This small slider makes an indexing table go forward only. It sits in a swinging gear and pushes a ring on by one notch, 40 times a minute, with up to 24 Nm. On the way back it slides along the ring and drops into the next notch.

Radii are from the table's axis, heights from the slot's floor:
- Slot in the gear: 11 mm wide, roof at 11.7, back wall at radius 22.5, mouth at 34.5. From height 2.25 to 9.75 a groove round the gear cuts the mouth back to 32.5, to pass the seated plunger.
- Ring: inside radius 35. Notches 8 mm wide, parallel out to radius 38, from height 1 to 12.5. Notch and pawl may be 0.2 mm out of line.
- Lock plunger: enters the notch from outside at height 6 and pushes the pawl back. Its flat tip, 6.4 mm wide, seats at radius 33.5, and 1 mm deeper when worn. It stays seated while the gear swings back. The pawl must leave the notch at least 1 mm before the seat.
- Spring: 5.2 mm outside, on the back wall at height 5.75; 11.5 long with the pawl out, never under 6.

All parts are hard steel, except the slot's roof, which is a loose bronze washer. All are greased. 300 a year.

24 Nm at a radius of about 36 mm is 670 N. On a flank of 2.5 x 10.5 mm that makes 26 N/mm², so strength is no problem, but the tip slides and drops at every step. I mill it from O1 bar, harden it to 56 HRC and grind the guide faces, flanks and tip.

The body is 10.9 mm wide and 11.5 high, a close slide in its slot. The nose is 7.5 mm wide, 0.25 less than the notch on each side, so it drops in when slightly out of line. Its tip corners are bevelled.

The shoulders stand at radius 34.55. Their corners meet the ring's inside and stop the tip at radius 37.7.

At 9.7 mm long, the pawl has its back at radius 23.8 when the plunger seats. That leaves 1.3 mm, and 1 mm of wear is not all it must cover: as the gear swings back, the pawl's flat tip, 6.1 mm wide, turns on the plunger's flat end and is pushed in by another 0.14 mm. At full wear 0.16 mm remains. With its tip at radius 38, the pawl would be 0.14 mm too long and bind between plunger and back wall. The bevelled tip clears the ring about 1.4 mm before the seat.

A hole 5.5 mm wide and 6 deep takes the spring. With the back against the wall, 6 mm of length remains for it.

CAD program (FreeCAD, mm):

```python
"""Pawl, pushed out: x is the radius from the table's axis, and the slot's floor is at z = 28."""

import FreeCAD as App
import Part
from FreeCAD import Vector

RIGHT = Vector(1, 0, 0)

PAWL_PLAY = 0.25  # each side in its notch
NOTCH_W = 8
NOTCH_R = 38
PAWL_Z = 28
PAWL_H = 11.5
PAWL_BACK = 28
PAWL_SHOULDER = 34.55
PAWL_TIP = NOTCH_R - 0.3  # keeps the back off its wall when the plunger is worn 1 deeper
GUIDE_W = 11
PAWL_W, PAWL_NOSE = GUIDE_W - 0.1, NOTCH_W - 2 * PAWL_PLAY
PAWL = [(PAWL_BACK, PAWL_W / 2 - 0.3), (PAWL_BACK + 0.3, PAWL_W / 2), (PAWL_SHOULDER, PAWL_W / 2),
        (PAWL_SHOULDER, PAWL_NOSE / 2), (PAWL_TIP - 0.4, PAWL_NOSE / 2), (PAWL_TIP, PAWL_NOSE / 2 - 0.7)]
PAWL_SEAT = (5.5, 6)
PAWL_AXIS = PAWL_Z + PAWL_H / 2


def both_sides(half):
    return [(x, -y) for x, y in half] + half[::-1]


points = [Vector(x, y, PAWL_Z) for x, y in both_sides(PAWL)]
outline = Part.makePolygon(points + points[:1])
body = Part.Face(outline).extrude(Vector(0, 0, PAWL_H))

seat_d, seat_depth = PAWL_SEAT
seat = Part.makeCylinder(seat_d / 2, seat_depth, Vector(PAWL_BACK, 0, PAWL_AXIS), RIGHT)

result = body.cut(seat)
Part.show(result)
```
